This gear drives the hollow input shaft of a robot's forearm-roll reducer. Measure from the shaft's end face, with plus pointing away from the reducer.

The shaft end is 41.96 mm in diameter, with six M3 threads, 7 mm deep, on a 35.5 mm circle. The reducer's fixed housing begins at -6 mm, and a wall stands at +17.5 mm. A cable sleeve of 25 mm diameter passes through the middle and turns at another speed, so it mustn't be touched. The mating pinion has module 1.5, 26 teeth and a 20° pressure angle. It is 48.75 mm off axis, with teeth from -4.5 to +10.5 mm.

Expect up to 3,400 rpm in grease, frequent reversals and 5.7 N m at the motor's peak.

From the centre distance, the wheel has 2 x 48.75 / 1.5 - 26 = 39 teeth. The space along the axis is short, so the wheel reaches over the end of the shaft. A recess of 42 mm, 4 mm deep, centres it there, and a 10 mm web lies against the end face. That gives 14 mm of tooth width and keeps 2 mm from the housing.

Between the recess and the tooth roots 6.4 mm of steel remains. The peak tooth force is 5.7 / 0.02925 = 195 N, some 23 MPa of bending. Constant reversing at speed calls for a hard surface, so the wheel is 16MnCr5, turned, hobbed and case-hardened 0.4 mm deep, with the recess ground last.

The 29 mm bore clears the sleeve by 2 mm all round. Six M3 screws go through the web, and their heads stay 4.5 mm from the wall.

The model, in build123d:

```python
"""Roll wheel."""

import math
from typing import NamedTuple
from build123d import *

LEAD_IN = 0.5  # chamfer on turned edges and the mouths of seats
SEAL_TAPER = 0.35  # the slope, about 20 degrees, over which a seal's lip climbs onto its shaft
PITCH = {3: 0.5, 4: 0.7, 5: 0.8, 6: 1, 8: 1.25, 10: 1.5, 12: 1.75}
CLEAR = {3: 3.4, 4: 4.5, 5: 5.5, 6: 6.6, 8: 9, 10: 11, 16: 18}
DRILL_POINT = 140
NOTCH = 6  # each axis but 5 is set to zero with a gauge key of this width, pushed from outside into a slot through the rim at either side of its joint
FACE_CORD = 1.5  # cord of an O-ring that lies round a short pilot, in a V-groove in the face, as deep as the cord is thick
HERE = Location()
WAYS = {"+X": (1, 0, 0), "-X": (-1, 0, 0), "+Y": (0, 1, 0), "-Y": (0, -1, 0), "+Z": (0, 0, 1), "-Z": (0, 0, -1)}


class Holes(NamedTuple):
    """Like holes in the face that looks toward way, at level. spots: the two other coordinates. kind: drill, tap, ream or flat (bottomed)."""
    way: str
    level: float
    spots: list
    d: float
    depth: float
    kind: str = "drill"
    sink: tuple = (0, 0)  # counterbore: diameter, depth
    fine: float = 0  # pitch of a fine thread
    frame: Location = HERE  # of a slanted face

    @property
    def pitch(self):
        return self.fine or PITCH[self.d]

    @property
    def core(self):
        return round(self.d - self.pitch + 0.01, 1)


class Seat(NamedTuple):
    """A round machined face or bore, cut from top down to floor. gap: the diameter that is already open in its floor."""
    way: str
    top: float
    floor: float
    d: float
    centre: tuple = (0, 0)
    gap: float = 0
    fit: bool = False  # a pilot or bearing seat, with a lead-in
    spigot: float = 0  # diameter of a pilot that stays standing in its middle
    lead: float = LEAD_IN


class Flat(NamedTuple):
    """A machined face inside an outline of (u, v, radius) corners, cut from top down to floor."""
    way: str
    top: float
    floor: float
    corners: list


class Channel(NamedTuple):
    """A milled arc round a centre, between two angles; its ends are round."""
    way: str
    top: float
    floor: float
    centre: tuple
    radius: float
    width: float
    angles: tuple


class Notch(NamedTuple):
    """A zero notch, which runs away from a centre between two radii; its ends are round."""
    way: str
    top: float
    floor: float
    centre: tuple
    angle: float
    radii: tuple


class Groove(NamedTuple):
    """A V-groove in a face, for an O-ring of this bore."""
    way: str
    level: float
    bore: float
    centre: tuple = (0, 0)


class Bevel(NamedTuple):
    """Breaks the outer lip of a channel; the point of the cutter runs tip deep."""
    channel: Channel
    size: float
    tip: float = 4

    @property
    def radius(self):
        return self.channel.radius + self.channel.width / 2 + self.size - self.tip


def point(way, level, spot=(0, 0)):
    u, v = spot
    return Vector({"X": (level, u, v), "Y": (u, level, v), "Z": (u, v, level)}[way[1]])


def facing(way, level, spot=(0, 0), turn=0):
    """The place whose z looks toward way."""
    return Location(Plane(point(way, level, spot), (0, 1, 0) if way[1] == "X" else (1, 0, 0), WAYS[way])) * Rot(0, 0, turn)


def across(axis, level):
    """The sketch plane square to an axis, with the two other coordinates as its own."""
    return {"X": Plane.YZ.offset(level), "Y": Plane.XZ.offset(-level), "Z": Plane.XY.offset(level)}[axis]


def polar(radius, angle, centre=(0, 0)):
    return centre[0] + radius * math.cos(math.radians(angle)), centre[1] + radius * math.sin(math.radians(angle))


def ring(pcd, count, start=0, centre=(0, 0)):
    return [polar(pcd / 2, start + k * 360 / count, centre) for k in range(count)]


def grid(us, vs):
    return [(u, v) for u in us for v in vs]


def oblong(u0, u1, v0, v1, r=0):
    return [(u0, v0, r), (u1, v0, r), (u1, v1, r), (u0, v1, r)]


def circles(corners, grow=0.0):
    """The rounds of an anticlockwise outline of (u, v, radius) corners, grown all round, as (u, v, radius) centres; hollow ones have a negative radius."""
    out = []
    for before, (u, v, r), after in zip(corners[-1:] + corners, corners, corners[1:] + corners[:1]):
        a, b = Vector(u - before[0], v - before[1]).normalized(), Vector(after[0] - u, after[1] - v).normalized()
        r = math.copysign(r, a.cross(b).Z)
        r = r + grow if r * (r + grow) > 0 else 0
        inward = (r - grow) / (1 + a.dot(b))
        out.append((u - inward * (a.Y + b.Y), v + inward * (a.X + b.X), r))
    return out


def tangents(rounds):
    """For each round, where the outline meets it, its middle, and where the outline leaves it."""
    heads = [math.atan2(d - b, c - a) - math.asin((s - r) / math.hypot(c - a, d - b)) for (a, b, r), (c, d, s) in zip(rounds, rounds[1:] + rounds[:1])]
    out = []
    for (u, v, r), come, go in zip(rounds, heads[-1:] + heads, heads):
        sweep = (go - come) % math.tau if r > 0 else -((come - go) % math.tau)
        out.append([(u + r * math.sin(t), v - r * math.cos(t)) for t in (come, come + sweep / 2, come + sweep)])
    return out


def wrapped(rounds, grow=0.0):
    """The face inside lines drawn taut round the circles, grown all round."""
    rounds = [(u, v, r + grow) for u, v, r in rounds]
    arcs, edges = tangents(rounds), []
    for (start, middle, end), following, (_, _, r) in zip(arcs, arcs[1:] + arcs[:1], rounds):
        edges += [Edge.make_three_point_arc(start, middle, end)] if r else []
        edges += [Edge.make_line(end, following[0])] if math.dist(end, following[0]) > 1e-4 else []
    return Face(Wire(edges))


def outline(corners, grow=0.0):
    return wrapped(circles(corners, grow))


def arc_slot(centre, radius, width, angles):
    half, (first, last) = width / 2, angles
    inner, outer = ([polar(r, a, centre) for a in (first, (first + last) / 2, last)] for r in (radius - half, radius + half))
    tips = [polar(half, a + turn, polar(radius, a, centre)) for a, turn in ((first, -90), (last, 90))]
    return Face(Wire([Edge.make_three_point_arc(*three) for three in (outer, (outer[2], tips[1], inner[2]), inner[::-1], (inner[0], tips[0], outer[0]))]))


def slab(face, axis, start, end, taper=0, mode=Mode.ADD):
    """Extrudes a face of the two other coordinates along an axis."""
    return extrude(across(axis, start) * face, abs(end - start), point("+" + axis, math.copysign(1, end - start)), taper=taper, mode=mode)


def half_section(points):
    """The face of (radius, z) points, for revolving about z."""
    return Face(Wire.make_polygon([(r, 0, z) for r, z in points]))


def hole_section(h):
    """Threads are plain, at the major diameter; the tap drill runs on three pitches."""
    cone = 1 / math.tan(math.radians(DRILL_POINT / 2))
    r, (sink_d, sink_depth) = h.d / 2, h.sink
    mouth = [(0, 0.1), (sink_d / 2, 0.1), (sink_d / 2, -sink_depth), (r, -sink_depth)] if sink_d else [(0, 0.1), (r, 0.1)]
    if h.kind == "tap":
        core, end = h.core / 2, h.depth + 3 * h.pitch
        return half_section(mouth + [(r, -h.depth), (core, -h.depth), (core, -end), (0, -end - core * cone)])
    return half_section(mouth + [(r, -h.depth), (0, -h.depth - r * cone * (h.kind != "flat"))])


def machine(*features):
    """Cuts seats, flats, channels, bevels, grooves and holes from the part that is being built."""
    tools = []
    for f in features:
        if isinstance(f, Holes):
            hole = Solid.revolve(hole_section(f), 360, Axis.Z)
            tools += [hole.moved(f.frame * facing(f.way, f.level, spot)) for spot in f.spots]
        elif isinstance(f, Seat):
            r, depth = f.d / 2, abs(f.top - f.floor)
            mouth = [(r + f.lead, 0), (r, -f.lead)] if f.fit else [(r, 0)]
            section = half_section([(f.spigot / 2, 0), *mouth, (r, -depth), (f.spigot / 2, -depth)])
            tools.append(Solid.revolve(section, 360, Axis.Z).moved(facing(f.way, f.top, f.centre)))
        elif isinstance(f, Groove):
            r = (f.bore + FACE_CORD) / 2
            tools.append(Solid.revolve(half_section([(r - FACE_CORD, 0), (r + FACE_CORD, 0), (r, -FACE_CORD)]), 360, Axis.Z).moved(facing(f.way, f.level, f.centre)))
        elif isinstance(f, Bevel):
            c, down = f.channel, point(f.channel.way, -sum(WAYS[f.channel.way]))
            plane, section = across(c.way[1], c.top), [(f.radius - f.tip, 0), (f.radius + f.tip, 0), (f.radius, f.tip * down.dot(across(c.way[1], 0).z_dir))]
            tools.append(plane * Pos(*c.centre) * Rot(0, 0, c.angles[0]) * Solid.revolve(half_section(section), c.angles[1] - c.angles[0], Axis.Z))
            tools += [Solid.make_cone(f.tip - 0.02, 0, f.tip - 0.02, Plane(point(c.way, c.top, polar(f.radius, angle, c.centre)), z_dir=down)) for angle in c.angles]
        else:
            if isinstance(f, Channel):
                face = arc_slot(f.centre, f.radius, f.width, f.angles)
            elif isinstance(f, Notch):
                face = wrapped([(*polar(r, f.angle, f.centre), NOTCH / 2) for r in f.radii])
            else:
                face = outline(f.corners)
            tools.append(Solid.extrude(across(f.way[1], f.top) * face, point(f.way, f.floor - f.top)))
    add(tools, mode=Mode.SUBTRACT)


class Turned(NamedTuple):
    """A round piece along z, from start. outside and inside: (diameter, z at which it ends); inside, 0 is solid."""
    start: float
    outside: list
    inside: list = []
    tapers: dict = {}  # corners (diameter, z) that a lip seal or a bore is pushed over: how long their taper is


def turned_points(t):
    """The half section, anticlockwise, with a lead-in on every outer corner that has room for one."""
    def side(steps):
        return [(d / 2, z) for (d, end), (_, begin) in zip(steps, [(0, t.start), *steps]) for z in (begin, end)]

    corners, out = side(t.outside) + side(t.inside or [(0, t.outside[-1][1])])[::-1], []
    corners = [p for before, p, after in zip(corners[-1:] + corners, corners, corners[1:] + corners[:1]) if p[0] or before[0] or after[0]]
    for before, here, after in zip(corners[-1:] + corners, corners, corners[1:] + corners[:1]):
        a, b = Vector(here) - Vector(before), Vector(after) - Vector(here)
        c = min(LEAD_IN, round(0.3 * min(a.length, b.length), 1))
        if length := t.tapers.get((2 * here[0], here[1])):
            out += [tuple(Vector(here) + way * (length if way.Y else length * SEAL_TAPER))[:2] for way in (-a.normalized(), b.normalized())]
        elif a.cross(b).Z > 0 and here[0] > 0 and c > 0.15:
            out += [tuple(Vector(here) - a.normalized() * c)[:2], tuple(Vector(here) + b.normalized() * c)[:2]]
        else:
            out.append(here)
    return [p for p, after in zip(out, out[1:] + out[:1]) if math.dist(p, after) > 1e-6]


def turn(t):
    revolve(half_section(turned_points(t)), Axis.Z)


class WaveUnit(NamedTuple):
    """A housed strain wave reducer with crossed roller bearing and output seal. Its flange seats on z = 0, the output looks up."""
    name: str
    od: float
    flange: float
    body: float
    depth: float
    face: float  # height of the output face
    output: float
    shaft: float
    bore: float
    end: float  # diameter of the input end
    housing_holes: Holes
    output_holes: Holes
    input_holes: Holes
    dowel: tuple  # diameter, length
    dowel_spots: list
    grams: tuple  # housing, output, input

    @property
    def recess(self):
        return self.shaft + 5


WAVES = {
    4: WaveUnit("strain wave reducer, hollow shaft unit size 25, 50 to 1, 39 N m", 115, 9, 90, 27.5, 21, 76, 35, 29, 42,
                Holes("+Z", 9, ring(102, 12, 15), CLEAR[4], 9), Holes("+Z", 21, ring(57, 12), 4, 9, "tap"), Holes("-Z", -33.5, ring(35.5, 6), 3, 7, "tap"), (4, 12), ring(57, 1, 15), (1430, 420, 200)),
    6: WaveUnit("strain wave reducer, unit size 17 with open input, 50 to 1, 16 N m", 84, 7, 64, 28.5, 20, 57, 24, 19, 32,
                Holes("+Z", 7, ring(74, 12, 15), CLEAR[3], 7), Holes("+Z", 20, ring(50, 8, 22.5), 3, 9, "tap"), Holes("-Z", -34.5, ring(25.5, 6), 3, 7, "tap"), (3, 10), ring(50, 1), (680, 200, 120)),
}  # outer sizes of their class; the hole circles are assumed
BELT_PITCH = 3
PULLEY_TEETH = 24
BELT_TEETH = {5: 115, 6: 150}
BELT_SPAN = {axis: (teeth - PULLEY_TEETH) * BELT_PITCH / 2 for axis, teeth in BELT_TEETH.items()}
MOTOR_LEDGE = 46  # flanges of the belt motors, from the forearm's middle


class Gear(NamedTuple):
    module: float
    teeth: float
    backlash: float = 0.08

    @property
    def pitch_r(self):
        return self.module * self.teeth / 2

    @property
    def tip_d(self):
        return self.module * (self.teeth + 2)

    def flank(self):
        """From root to tip: radius, and degrees from the tooth's middle. The pressure angle is 20 degrees."""
        base, root = self.pitch_r * math.cos(math.radians(20)), self.pitch_r - 1.25 * self.module
        involute = lambda r: math.tan(a := math.acos(min(base / r, 1))) - a
        half = (math.pi * self.module / 2 - self.backlash) / 2 / self.pitch_r + involute(self.pitch_r)
        return [(r, math.degrees(half - involute(r))) for r in (root, self.pitch_r - 0.7 * self.module, self.pitch_r, self.pitch_r + 0.5 * self.module, self.tip_d / 2)]


def cut_teeth(gear, start, end):
    """Hobs the blank that is being built; a tooth stands on +x."""
    flank, step, edges = gear.flank(), 360 / gear.teeth, []
    for k in range(gear.teeth):
        rising, falling = ([polar(r, k * step + way * a) for r, a in flank] for way in (-1, 1))
        edges += [Edge.make_spline(rising), Edge.make_three_point_arc(rising[-1], polar(gear.tip_d / 2 + 0.02, k * step), falling[-1]), Edge.make_spline(falling[::-1]),
                  Edge.make_line(falling[0], polar(flank[0][0], (k + 1) * step - flank[0][1]))]
    slab(Face(Wire.make_circle(gear.tip_d), [Wire(edges)]), "Z", start, end, mode=Mode.SUBTRACT)


ROLL_WHEEL_GEAR = Gear(1.5, 39)
ROLL_WHEEL = Turned(-4, [(ROLL_WHEEL_GEAR.tip_d, 10)], [(WAVES[4].end, 0), (WAVES[4].bore, 10)])  # from the reducer's input end, backward
ROLL_WHEEL_HOLES = Holes("+Z", 10, WAVES[4].input_holes.spots, CLEAR[3], 10)
FORK_HALF = 58
PLATE_SCREWS = {5: grid((-13, 13), (-38, 38)), 6: grid((-11.5, 11.5), (-26.5, 26.5))}  # about each motor's axis
BELT_SIDE = {5: "+Y", 6: "-Y"}
LEDGE_FACES, LEDGE_THREADS = {}, {}
for axis, way in BELT_SIDE.items():
    sign, (a, b) = sum(WAYS[way]), PLATE_SCREWS[axis][-1]
    LEDGE_FACES[axis] = Flat(way, sign * FORK_HALF, sign * MOTOR_LEDGE, oblong(-BELT_SPAN[axis] - a - 11, -BELT_SPAN[axis] + a + 11, -b - 6, b + 6, 6))
    LEDGE_THREADS[axis] = Holes(way, sign * MOTOR_LEDGE, [(u - BELT_SPAN[axis], v) for u, v in PLATE_SCREWS[axis]], 4, 12, "tap")

with BuildPart() as wheel:
    turn(ROLL_WHEEL)
    machine(ROLL_WHEEL_HOLES)
    cut_teeth(ROLL_WHEEL_GEAR, ROLL_WHEEL.start, ROLL_WHEEL.outside[0][1])

result = wheel.part
```
